Inside our radar antenna, one conducting plate separates the electronics from the two radiating elements and carries both. Measure from its centre.

It rests on four pillars with M3 threads at (±108, ±68). Below it hang two modules of 330 g, centred at x = ±64; above it stand two shielded elements on the same centres. About each centre there are M3 screws at (±28, ±58) for the module and (±54, ±59) for the element, and a feed cable up to 5 mm thick passes through the middle.

The case's inside is 291 x 161. The plate is lowered past four round screw pads of 4 mm radius, centred at (±135, ±70). The whole load is about 1 kg. The space is dry. Quantity: 40 a year.

It is a flat conductor with holes, so it is laser-cut from 5052-H32 sheet and needs no other work.

I make it 260 x 150, which reaches past every screw and leaves 5 mm or more to the case's walls. The corners are the tight spot. With a radius of 20 they pass the screw pads with 5.2 mm to spare; with a radius of 10 they would still clear them, but by only 1.8 mm.

A thickness of 2 mm is plenty: 10 N spread over the 216 between pillars bends a 150 wide plate with about 3 MPa. All twenty screw holes are 3.4, so modules and elements can shift a little to line up. The two feed holes are 10 across and clear the cable all round.

The model, in OpenSCAD:

```openscad
// Ground plane.

$fn = 96;

CLEARANCE_M3 = 3.4;  // ISO 273
PILLARS = [for (x = [-108, 108], y = [-68, 68]) [x, y]];
PLANE_T = 2;
ELEMENTS = [-64, 64];
FEED_HOLE = 10;
ELEMENT_HOLES = [for (x = [-54, 54], y = [-59, 59]) [x, y]];
RADAR_HOLES = [for (x = [-28, 28], y = [-58, 58]) [x, y]];

function per_element(points) = [for (middle = ELEMENTS, p = points) [p.x + middle, p.y]];

module oblong(length, width, radius) {
    offset(r = radius)
        square([length - 2 * radius, width - 2 * radius], center = true);
}

module holes(d, points) {
    for (p = points)
        translate(p)
            circle(d = d);
}

module ground_plane() {
    linear_extrude(PLANE_T)
        difference() {
            oblong(260, 150, 20);
            holes(CLEARANCE_M3, concat(PILLARS, per_element(concat(ELEMENT_HOLES, RADAR_HOLES))));
            holes(FEED_HOLE, per_element([[0, 0]]));
        }
}

ground_plane();
```
